This is the part of a gripper's finger that connects two swinging links to a screwed-on tip. The datum is the first link's pin: x points outward, away from the object, and y toward the fingertip.

- Links: both 12 mm thick with round ends of 5 mm radius, on 4 mm pins at (0, 0) and (−14, 22). The links turn on the pins; the pins must sit tight in this part.
- Tip: a block 24 mm wide whose foot is at y = 32 and whose back is at x = −11. It has two M3 threads, 8 deep, at y = 41 and 51. Its rear foot corner is chamfered by 3 mm.
- Load: up to 310 N outward on the tip at y = 49.
- Tips are changed on site with a hex key.
- Dry rooms; 240 a year.

A fork at one end and a post at the other answer the two interfaces. The outline is milled from 6061-T6 plate, 24 mm wide like the tip, and the fork is opened from its end.

The slot is 12.4 mm wide, 0.2 more than the links on each side, and ends at y = 28, 1 mm beyond the inner link's end. That leaves cheeks of 5.8 mm. Their holes are reamed to 3.98 mm, so the pins are pressed in.

The tip stands on a shelf at y = 32 and leans on a post 7 mm thick. The grip bends the post at its foot: 310 N × 17 mm / (24 × 7² / 6) = 27 MPa. The corner there has a 3.1 mm radius, which the tip's chamfer clears.

Two M3 × 14 screws enter from the back of the post, where a key reaches them, and have 7 mm in the tip's threads.

The model, in CadQuery:

```python
"""Finger."""

import cadquery as cq

DOWEL_HOLE = {3: 2.98, 4: 3.98, 6: 5.98}  # reamed for pressed m6 pins
CLEAR = {2.5: 2.9, 3: 3.4, 4: 4.5, 5: 5.5, 6: 6.6, 8: 9, 10: 11, 12: 13}
KNUCKLE_AT = (30, 84)
LINK_AT = (16, 106)
LINK_T = 12
LINK_PLAY = 0.2
FINGER_W = 24
PIN_D = 4
TIP_T = 17
PAD = 2
FINGER_RIM = 6
FINGER_ROOT = 28

FINGER_PINS = [(0, 0), (LINK_AT[0] - KNUCKLE_AT[0], LINK_AT[1] - KNUCKLE_AT[1])]
TIP_X, TIP_Z = PAD - KNUCKLE_AT[0], FINGER_PINS[1][1] + 10
TIP_SCREWS = [TIP_Z + 9, TIP_Z + 19]


def make_finger():
    """A fork for both links, with a post for the tip. Its origin is the first link's pin."""
    x, z = FINGER_PINS[1]
    body = (
        cq.Workplane("XY")
        .polyline([
            (-FINGER_RIM, -FINGER_RIM),
            (FINGER_RIM, -FINGER_RIM),
            (FINGER_RIM, FINGER_RIM),
            (TIP_X + TIP_T + 7, z + 8),
            (TIP_X + TIP_T + 7, TIP_Z + 25),
            (TIP_X + TIP_T, TIP_Z + 25),
            (TIP_X + TIP_T, TIP_Z),
            (x - 7, TIP_Z),
            (x - 7, z - 4),
        ])
        .close()
        .extrude(FINGER_W / 2, both=True)
    )
    body = body.edges("|Z").filter(lambda e: e.Center().y < z).fillet(4)
    body = body.edges(cq.selectors.NearestToPointSelector((TIP_X + TIP_T, TIP_Z, 0))).fillet(3.1)
    body = body.edges(cq.selectors.NearestToPointSelector((TIP_X + TIP_T + 7, z + 8, 0))).fillet(6)

    slot = cq.Workplane("XY", origin=(0, FINGER_ROOT - 30, 0)).box(60, 60, LINK_T + 2 * LINK_PLAY)
    pins = (
        cq.Workplane("XY")
        .pushPoints(FINGER_PINS)
        .circle(DOWEL_HOLE[PIN_D] / 2)
        .extrude(FINGER_W / 2, both=True)
    )
    screws = (
        cq.Workplane("YZ", origin=(TIP_X + TIP_T, 0, 0))
        .pushPoints([(y, 0) for y in TIP_SCREWS])
        .circle(CLEAR[3] / 2)
        .extrude(7)
    )
    return body.cut(slot).cut(pins).cut(screws)


result = make_finger()
```
